Twelve coils are needle-wound round the teeth of a motor's stator stack. At each end of the stack something must keep the wire off the steel, hold the coils in shape and anchor their ends. Datum: the stack's end face is z = 0, and a tooth's centre line is 0°.

- Stack: 76 bore; teeth 11 wide, straight from radius 41 to 52; slot mouths 3.
- Slot liners, 0.3 thick, stand 3 mm out of the stack.
- Coils: 60 turns of 0.8 wire, between radii 41.5 and 51.5.
- 24 knurled pins, 1.2 x 12, on the teeth's centre lines at radii 39.8 and 55.3, starting at z = 6.5.
- A circuit board lies at z = 15, with 2.1 mm holes at radius 56 and 15°, 135° and 285°.
- Metal bore of 120 around it; 23 mm free along the axis.
- Flame-retardant; beside a class F winding.
- The same piece serves both ends: 20,000 a year.

This is a detailed insulating shape in quantity, so it is moulded in flame-retardant PA6 with 30% glass, which keeps it stiff under wire tension and heat. The mould parts at the face that lies on the stack, and the features above are drafted.

A 3 mm plate follows the slots with 0.05 mm of play round the liners. Their standing ends therefore locate it, with no extra pegs, and close the path from wire to steel.

On each tooth a small inner flange and a continuous outer wall keep the coil between them. Each has a boss for one of the coil's two pins. The holes are 3.5 deep and only 0.01 under the pin's size, since the boss wall is about 0.9 mm and would split under a hard press; the knurl does the holding.

Three posts carry the board at 15 mm, and their 2 mm pegs enter its holes. The uneven angles let it go on one way only. The 115.6 mm outside stays clear of the metal bore.

The part in FreeCAD (millimetres):

```python
"""End insulator. The liners' ends locate it. A cap on each tooth lies between an inner flange and an outer wall, which keep the coil and hold its two pins."""

import math
import FreeCAD as App
import Part
from FreeCAD import Vector

SLOTS = 12
STATOR_BORE = 76
TOOTH_W, TOOTH_FROM, TOOTH_TO, SLOT_MOUTH = 11, 41, 52, 3
LINER_PLAY = 0.05
INSULATOR_T = 3
INSULATOR_H = 10
COIL_PIN_R = (39.8, 55.3)
COIL_PIN_D = 1.2
COIL_PIN_IN = 3.5
COIL_PIN_BOSS_D = 3.2
COIL_PIN_GRIP = 0.01  # light, so as not to split the boss; the pin's knurl holds it
POST_R, POST_ANGLES, POST_H, PEG_D, PEG_L = 56, (15, 135, 285), 15, 2, 4.5  # uneven, so that the coil board fits one way only

ORIGIN, Z = Vector(0, 0, 0), Vector(0, 0, 1)


def polar(r, angle):
    return (r * math.cos(math.radians(angle)), r * math.sin(math.radians(angle)))


def turned(x, y, angle):
    c, s = polar(1, angle)
    return (x * c - y * s, x * s + y * c)


COIL_PINS = [polar(r, k * 360 / SLOTS) for k in range(SLOTS) for r in COIL_PIN_R]
POSTS = [polar(POST_R, angle) for angle in POST_ANGLES]


def outline(points, z=0):
    """A closed wire through corners (x, y)."""
    corners = [Vector(x, y, z) for x, y in points]
    return Part.makePolygon(corners + corners[:1])


def cone(d0, z0, d1, z1):
    return Part.makeCone(d0 / 2, d1 / 2, z1 - z0, Vector(0, 0, z0))


def slot_corners(k=0, inset=0.0):
    """The slot between tooth k and the next, from one side of its mouth round to the other."""
    half = 180 / SLOTS
    mouth, lip = SLOT_MOUTH / 2, STATOR_BORE / 2 + 1.2 + inset
    flank = [turned(u, TOOTH_W / 2 + inset, -half) for u in (TOOTH_FROM + inset, TOOTH_TO - inset)]
    side = [(STATOR_BORE / 2 - 1, -mouth), (lip, -mouth), *flank]
    points = side + [((TOOTH_TO - inset) / math.cos(math.radians(half)), 0)] + [(x, -y) for x, y in reversed(side)]
    return [turned(x, y, half + 2 * half * k) for x, y in points]


def flange_corners(inset=0.0):
    """The inner flange's section, with all its sides moved in by inset."""
    x0, y0, x1, y1 = inner - 1.05, 7.8, inner + 0.85, 5.7
    slope = (y0 - y1) / (x1 - x0)
    shift = inset * math.hypot(1, slope)
    y0, y1 = y0 - inset * slope - shift, y1 + inset * slope - shift
    x0, x1 = x0 + inset, x1 - inset
    return [(x0, -y0), (x1, -y1), (x1, y1), (x0, y0)]


wall, inner = TOOTH_TO / math.cos(math.pi / SLOTS) + 0.4, COIL_PIN_R[0]

flange_h = INSULATOR_H - INSULATOR_T - 1
flange = Part.makeLoft([
    outline(flange_corners(), INSULATOR_T),
    outline(flange_corners(flange_h * math.tan(math.radians(1))), INSULATOR_T + flange_h),
], True, True)
# the boss's seam is turned into the flange or the wall
boss = cone(COIL_PIN_BOSS_D, INSULATOR_T, COIL_PIN_BOSS_D - 0.25, INSULATOR_H).rotated(ORIGIN, Z, 90)
tooth = [flange] + [boss.translated(Vector(r, 0, 0)) for r in COIL_PIN_R]

post = cone(3.4, INSULATOR_T, 3, POST_H).multiFuse([
    cone(PEG_D, POST_H, PEG_D - 0.1, POST_H + PEG_L - 1),
    cone(PEG_D - 0.1, POST_H + PEG_L - 1, 0.8, POST_H + PEG_L),
])

plate = Part.makeCylinder(POST_R + 1.8, INSULATOR_T)
plate = plate.cut(Part.makeCylinder(STATOR_BORE / 2 + 0.15, INSULATOR_T))
plate = plate.rotated(ORIGIN, Z, 180 / SLOTS)  # the bore's seam falls in a slot's mouth
plate = plate.cut([
    Part.Face(outline(slot_corners(k, inset=-LINER_PLAY))).extrude(Vector(0, 0, INSULATOR_T))
    for k in range(SLOTS)
])

outer_wall = cone(2 * (wall + 2.2), INSULATOR_T, 2 * (wall + 2), INSULATOR_H)
outer_wall = outer_wall.cut(cone(2 * wall, INSULATOR_T, 2 * (wall + 0.2), INSULATOR_H))

pieces = [outer_wall]
pieces += [piece.rotated(ORIGIN, Z, k * 360 / SLOTS) for k in range(SLOTS) for piece in tooth]
pieces += [post.translated(Vector(x, y, 0)) for x, y in POSTS]
part = plate.multiFuse(pieces).removeSplitter()

part = part.cut([
    Part.makeCylinder((COIL_PIN_D - COIL_PIN_GRIP) / 2, COIL_PIN_IN, Vector(x, y, INSULATOR_H - COIL_PIN_IN))
    for x, y in COIL_PINS
])

result = part
Part.show(result)
```
